- Carries two star cameras on one post and holds the angle between them.
- Datum: the middle of the post's flat top, with z square to it.
- Post: 44 mm along x, 40 mm along y. M4 threads at x = ±12; 3 mm dowels at y = ±12 stand 4 mm proud.
- Cameras: 50 mm square feet, centred at y = ±42, z = 23. Their lines of sight lean 47 degrees outward from z, toward +y and -y. Each has four M3 screws on a 40 mm square.
- Each camera with its hood weighs about 0.55 kg and sees 10 g at launch.
- The angle must stay put in vacuum, through heat and cold.
- The post's screws are tightened from above, before the cameras go on.
- 50 a year.

Any joint between the two cameras could creep, so both seats are milled on one solid wedge of 6061. Each seat is 54 mm square, 2 mm larger all round than the camera's foot, and the two lines of sight end up 94 degrees apart.

The dowels fix the block's position: two close holes, 5 mm deep, slide over them. The M4 screws only clamp. Their heads sit at the bottom of 8 mm counterbores that leave 8 mm of metal under them, so short screws do and a long key reaches them from the flat top.

Two 22 mm holes through the wedge take out weight. They leave 5 mm above the base and 9 mm behind each seat, where the M3 holes with their core drillings go 7.5 mm deep.

CAD program (CadQuery, mm):

```python
"""Tracker block."""

import math

import cadquery as cq

TRACKER_SPREAD = 47
TRACKER_SEAT = (42, 23)
TRACKER_FACE = 54
TRACKER_HOLES = 20
BLOCK_SCREW = 12
BLOCK_COUNTERBORE = 8
DOWEL_D = 3
PITCH = {2: 0.4, 2.5: 0.45, 3: 0.5, 4: 0.7, 5: 0.8, 6: 1.0, 8: 1.25}
CLEAR = {2: 2.4, 2.5: 2.9, 3: 3.4, 4: 4.5, 5: 5.5}
PRESS = 0.02


def tapped(spots, d, depth):
    """A blind thread, with its core hole three pitches deeper."""
    return spots.cboreHole(d - PITCH[d], d, depth, depth + 3 * PITCH[d])


def located(spots, depth, d=DOWEL_D):
    """Holes that slide over dowels."""
    return spots.circle((d + PRESS) / 2).cutBlind(depth)


BLOCK_SCREWS, BLOCK_PINS = [(-BLOCK_SCREW, 0), (BLOCK_SCREW, 0)], [(0, -BLOCK_SCREW), (0, BLOCK_SCREW)]

sin, cos = math.sin(math.radians(TRACKER_SPREAD)), math.cos(math.radians(TRACKER_SPREAD))
TRACKER_SEATS = [
    cq.Plane(origin=(0, s * TRACKER_SEAT[0], TRACKER_SEAT[1]), xDir=(1, 0, 0), normal=(0, s * sin, cos))
    for s in (1, -1)
]

low, high = (
    (TRACKER_SEAT[0] + s * TRACKER_FACE / 2 * cos, TRACKER_SEAT[1] - s * TRACKER_FACE / 2 * sin) for s in (1, -1)
)
half = [(low[0], 0), low, high]
wedge = (
    cq.Workplane("YZ")
    .polyline([*half, *((-y, z) for y, z in reversed(half))])
    .close()
    .pushPoints([(-21, 16), (21, 16)])
    .circle(22 / 2)
    .extrude(TRACKER_FACE / 2, both=True)
)
wedge = (
    wedge.copyWorkplane(cq.Workplane("XY", origin=(0, 0, high[1])))
    .pushPoints(BLOCK_SCREWS)
    .cboreHole(CLEAR[4], BLOCK_COUNTERBORE, high[1] - 8)
)
wedge = located(wedge.copyWorkplane(cq.Workplane("XY")).pushPoints(BLOCK_PINS), 5)
for seat in TRACKER_SEATS:
    spots = wedge.copyWorkplane(cq.Workplane(seat)).rarray(2 * TRACKER_HOLES, 2 * TRACKER_HOLES, 2, 2)
    wedge = tapped(spots, 3, 6)

result = wedge
```
